This disc closes the open side of a suction fan's impeller in a window cleaning robot and leads the air into its eye. The impeller is glass-filled nylon, 72 mm across, with nine blades about 1.1 mm thick at their edges; each is an arc from 15.5 mm radius, through 25 mm at 34° back, to 34.6 mm at 52° back, with a weld bead along its edge. Measured down from the plane where disc and blades meet, the fixed inlet below has a ring groove between radii of 13.1 and 15 mm, with its floor at 4 mm, its inner wall up to 1.2 mm and the surface outside it at 2.2 mm. At 20,000 rpm nothing may touch, yet little air should leak back to the eye; the yearly need is 100,000.

The groove in the inlet invites a labyrinth. A neck, 13.5 to 14.6 mm in radius, reaches down into it and leaves 0.4 mm on each side and 0.8 mm at the floor. Leaking air has to turn twice through narrow gaps, and there is still room for runout.

The disc is 1.2 mm thick, which keeps 1 mm above the inlet's outer surface. The edge from eye to disc is rounded by 0.9 mm, so the air turns into the blades without a sharp corner.

On the blade side, nine curved grooves, 0.4 mm deep and just wider than the blade edges, set the disc true to the impeller and trap the flash from welding. I choose the blades' own glass-filled nylon, because the two must melt together under ultrasound. It is moulded with the tool parted at the grooved face, and everything draws straight.

The part in CadQuery (millimetres):

```python
"""Impeller shroud. The plane where disc and blades meet is z = 32.2, and the neck points down, toward -z."""

import math
import cadquery as cq

IMPELLER_R = 36
EYE_R = 13.5
EYE_T = 1.1
EYE_Z = 29
BLADES = 9
SHROUD_Z = 31
BLADE_Z = 32.2
WELD_GROOVE = 0.4


def polar(r, angle):
    a = math.radians(angle)
    return cq.Vector(r * math.cos(a), r * math.sin(a), 0)


def blade(more=0.0):
    """One backward-curved blade in plan; it leaves the rim at 46 degrees."""
    points = [polar(EYE_R + 2, 0), polar(25, -34), polar(IMPELLER_R - 1.4, -52)]
    center = cq.Edge.makeThreePointArc(*points).arcCenter()
    radius = (points[0] - center).Length
    half = 1.2 / 2 + more
    a0, a1, a2 = [center + (p - center) * (1 - half / radius) for p in points]
    b0, b1, b2 = [center + (p - center) * (1 + half / radius) for p in points]
    return (
        cq.Workplane("XY", origin=(0, 0, BLADE_Z))
        .moveTo(a0.x, a0.y)
        .threePointArc(a1, a2)
        .tangentArcPoint(b2, relative=False)
        .threePointArc(b1, b0)
        .tangentArcPoint(a0, relative=False)
        .close()
    )


def make_shroud():      # grooves locate the blades for ultrasonic welding, and trap the flash beside each bead
    groove = blade(-0.03).extrude(-WELD_GROOVE)
    shroud = (
        cq.Workplane("XZ")
        .polyline([
            (EYE_R, EYE_Z),
            (EYE_R + EYE_T, EYE_Z),
            (EYE_R + EYE_T + 0.05, SHROUD_Z),
            (IMPELLER_R - 0.03, SHROUD_Z),
            (IMPELLER_R, BLADE_Z),
            (EYE_R + 0.06, BLADE_Z),
        ])
        .close()
        .revolve(360, (0, 0), (0, 1))
    )
    # root of the neck, then the mouth of the eye
    shroud = shroud.edges(cq.selectors.RadiusNthSelector(3)).fillet(0.3)
    shroud = shroud.faces(">Z").edges(cq.selectors.RadiusNthSelector(0)).fillet(0.9)
    for i in range(BLADES):
        shroud = shroud.cut(groove.rotate((0, 0, 0), (0, 0, 1), i * 360 / BLADES))
    return shroud


result = make_shroud()
```
